A bow thruster sits inside a tunnel tube of 160 mm outside diameter and 5 mm wall, which crosses a full ballast tank. Design the seat on top of the tube through which the thruster is held and plugged in. From the thruster's middle, two M8 threads lie 35 mm to each side along the tube; their screws carry sealing washers of 14 mm. In the middle goes a plug with an M20 x 1.5 gland thread 10 mm long, and a face seal under a hexagon 27 mm across flats. Sea water stands in the tube and ballast water around it, and neither may leak into the other. The motor's torque peaks at 5 N m. Five are needed a year.

Sealing washers and a face seal need a flat surface, and the tube is round. The pad supplies that flat: a 12 mm plate of 5052-H32, laser-cut and welded all round to the tube.

The thickness comes from the plug. Its gland thread is 10 mm long, so 12 mm takes all of it.

The plate is 36 mm wide, enough for the 27 mm hexagon and its seal. At its edges the tube has fallen away by only 2 mm, which the fillet weld bridges. It is 104 mm long, so a washer at 35 mm still has 10 mm of plate beyond it.

The M8 screws pass through 9 mm holes into the thruster, so they clamp pad, tube and thruster together. Corners are rounded to 8 mm, so that the weld runs round them without a stop.

CAD program (CadQuery, mm):

```python
"""Tunnel pad."""

import cadquery as cq

PAD = 12
CLEAR = {3: 3.4, 4: 4.5, 5: 5.5, 6: 6.6, 8: 9, 10: 11, 12: 13.5, 16: 17.5}
BOW_SCREWS = [(0, -35), (0, 35)]


def make_tunnel_pad():  # a flat, watertight seat for the thruster's screws and plug
    return (
        cq.Workplane("XY")
        .rect(2 * 18, 2 * 52)
        .extrude(PAD)
        .edges("|Z")
        .fillet(8)
        .cut(cq.Workplane("XY").pushPoints(BOW_SCREWS).circle(CLEAR[8] / 2).extrude(PAD))
        .cut(cq.Workplane("XY").circle(20 / 2).extrude(PAD))
    )


result = make_tunnel_pad()
```
